- Carries the gearmotor that steers a forklift's drive wheel and sets the mesh of its pinion.
- Datum: the pinion's axis at x = y = 0, the part's underside at z = 0.
- Gearmotor on top: round 90 mm flange, 40 mm centring spigot, four M6 threads on a 70 mm circle at 45 degrees. Its shaft hangs down through the part.
- The pinion drives a ring gear centred at x = 0, y = -178. The gear's tip radius is 148 mm and its top lies at z = -7.
- Bolt heads on the ring gear rise to z = 3 and sweep a radius of 121 mm about its centre.
- Below, three 25 mm posts at (-70, 0), (70, 0) and (0, 62) end at z = 0. Each has a 16 mm spigot 3 mm high and takes an M10 screw.
- Peak tooth force: 3.5 kN.
- One per truck, 150 a year.

Gear mesh depends on the distance between centres, so screws in clearance holes can't locate this part. Pilots do: a 40 mm bore for the gearmotor and three 16 mm recesses, 4 mm deep, for the posts' 3 mm spigots. The blank is laser-cut from 10 mm S235, and the pilots are then milled so that their positions agree.

- **Outline:** a six-sided plate with 12 mm corners, just large enough to surround the three posts and the motor flange.
- **Edge toward the ring gear:** at y = -48, or 130 mm from the gear's centre. The sweeping bolt heads reach 121 mm, so 9 mm remain.
- **Screw holes:** 6.6 mm for the gearmotor and 11 mm for the posts. They clamp only.
- **Thickness:** 10 mm leaves 6 mm of steel above each recess for the M10 screws to clamp.

CAD program (FreeCAD, mm):

```python
"""Steering stand."""

import math
import FreeCAD as App
import Part
from FreeCAD import Vector

STAND_T = 10
STAND_PILOT = 16
MOTOR_PILOT = 40
PILOT_H = 3
STAND_FEET = [(0, -70), (0, 70), (62, 0)]


def sin(degrees):
    return math.sin(math.radians(degrees))


def cos(degrees):
    return math.cos(math.radians(degrees))


def both(half):
    """An outline that is symmetric about x = 0, from its half at x > 0."""
    return [*half, *[(-x, y) for x, y in half[::-1]]]


def circle(diameter, count, first=0, centre=(0, 0)):
    return [(centre[0] + diameter / 2 * cos(first + 360 * k / count), centre[1] + diameter / 2 * sin(first + 360 * k / count)) for k in range(count)]


def slab(corners, thickness, radius):
    """A plate on z = 0 through corners (x, y), all rounded."""
    points = [Vector(x, y, 0) for x, y in corners]
    plate = Part.Face(Part.makePolygon(points + points[:1])).extrude(Vector(0, 0, thickness))
    upright = [e for e in plate.Edges if e.BoundBox.ZLength > thickness / 2]
    return plate.makeFillet(radius, upright)


def holes(shape, centres, diameter, depth):
    """Cut round holes that start at z = 0 and go up."""
    return shape.cut([Part.makeCylinder(diameter / 2, depth, Vector(x, y, 0)) for x, y in centres])


GEARMOTOR_BOLTS = circle(70, 4, 45)

stand = slab(both([(84, -48), (84, 16), (16, 78)]), STAND_T, 12)
stand = holes(stand, [(0, 0)], MOTOR_PILOT, STAND_T)
stand = holes(stand, GEARMOTOR_BOLTS, 6.6, STAND_T)
stand = holes(stand, [(v, u) for u, v in STAND_FEET], 11, STAND_T)
stand = holes(stand, [(v, u) for u, v in STAND_FEET], STAND_PILOT, PILOT_H + 1)

result = stand
Part.show(result)
```
